A reducer turns the deck of a pallet robot through a large toothed ring. This piece is the gear on the reducer's shaft.

Datum: the shaft's shoulder; heights run toward the shaft's end.

- Shaft: 22 mm, tolerance m6, 39 long, with a key 6 wide and 36 long. An M8 screw in its end pulls a cap 30 across down onto the gear.
- Ring: 140 teeth, module 2.5, 20 degrees, its axis 200 away, its teeth from 15 to 40.
- The ring takes up to 700 N m, in both directions, with a stop and start at every pallet.
- No looseness on the shaft, because the deck must stand square to the robot.
- Greased; dust is kept off by a cover.
- One a robot, 200 a year.

The ring and the centre distance leave 20 teeth, so the ratio is 7 and the gear sees 700 / 7 = 100 N m. Its teeth carry 100 / 0.025 = 4 kN. They are 25 mm wide, as the ring's are: with a form factor of 0.32, 4,000 / (25 x 2.5 x 0.32) = 200 MPa. Reversing at every pallet, that asks for case-hardened 16MnCr5.

A hub of 38 mm fills the 15 mm down to the shoulder, so the bore grips nearly the whole shaft. A key alone would work loose under reversals. The bore is ground to 22.00 mm and the gear goes on warm; I estimate that the fit holds 200 N m before the key bears, and about half that at the loose end of m6.

About 8 mm of steel remains between keyway and tooth root. The gear is 40 mm long, 1 mm more than the shaft, so the cap presses on the gear and not on the shaft.

CAD program (build123d, mm):

```python
"""Turn pinion."""

import math
from functools import cache
from build123d import *

UP = (Align.CENTER, Align.CENTER, Align.MIN)


def polar(radius, angle):
    return radius * math.cos(math.radians(angle)), radius * math.sin(math.radians(angle))


KEYWAY = {14: (5, 3, 2.3), 19: (6, 3.5, 2.8), 20: (6, 3.5, 2.8), 22: (6, 3.5, 2.8)}  # DIN 6885: width, depth in shaft, in hub
LEAD_IN = 0.5  # chamfer of bores, spigots and shaft ends
MODULE, BACKLASH = 2.5, 0.08  # backlash: off each gear's teeth
GEAR_HUB = 31
TURN_TEETH = 20
TURN_W = 25
TURN_BORE = 22
TURN_HUB = 38
TURN_HUB_L = 15


def rims(part, *circles):
    """The round edges about z at these (diameter, height)."""
    edges = part.edges().filter_by(GeomType.CIRCLE)
    return [e for e in edges for d, z in circles if abs(e.radius - d / 2) < 1e-3 and (e.arc_center - Vector(0, 0, z)).length < 1e-3]


def gear_outline(teeth):
    """Involute spur teeth of 20 degrees, one of them on +x."""
    pitch = MODULE * teeth / 2
    base, tip, root = polar(pitch, 20)[0], pitch + MODULE, pitch - 1.25 * MODULE
    involute = lambda r: math.degrees(math.tan(math.acos(base / r)) - math.acos(base / r))
    half = lambda r: math.degrees((math.pi * MODULE / 2 - BACKLASH) / (2 * pitch)) + involute(pitch) - involute(max(r, base))
    low, step = max(base, root), 360 / teeth
    edges = []
    for k in range(teeth):
        flank = lambda r, side: polar(r, k * step + side * half(r))
        for side in (-1, 1):
            edges.append(Edge.make_three_point_arc(flank(low, side), flank((low + tip) / 2, side), flank(tip, side)))
            if low > root:
                edges.append(Edge.make_line(flank(root, side), flank(low, side)))
        edges.append(Edge.make_three_point_arc(flank(tip, -1), flank(tip, 0), flank(tip, 1)))
        edges.append(Edge.make_three_point_arc(flank(root, 1), polar(root, (k + 0.5) * step), polar(root, (k + 1) * step - half(root))))
    return Face(Wire(edges))


def hub_keyway(shaft):
    width, _, depth = KEYWAY[shaft]
    with BuildSketch() as keyway:
        Rectangle(shaft / 2 + depth, width, align=(Align.MIN, Align.CENTER))
    return keyway.sketch


def keyed_gear(teeth, width, bore, hub=0, hub_d=GEAR_HUB):
    """A spur gear on z = 0, with a hub above it."""
    with BuildPart() as gear:
        extrude(gear_outline(teeth), width, dir=(0, 0, 1))
        if hub:
            Cylinder(hub_d / 2, width + hub, align=UP)
        Hole(bore / 2)
        chamfer(rims(gear, (bore, 0), (bore, width + hub)), LEAD_IN)
        extrude(hub_keyway(bore), width + hub, mode=Mode.SUBTRACT)
    return gear.part


@cache
def make_turn_pinion():
    """z = 0 is its toothed end, 40 from the shaft's shoulder, and z runs toward the shoulder. It is shrunk on, and the fit carries 200 N m before its key bears."""
    return keyed_gear(TURN_TEETH, TURN_W, TURN_BORE, TURN_HUB_L, TURN_HUB)


result = make_turn_pinion()
```
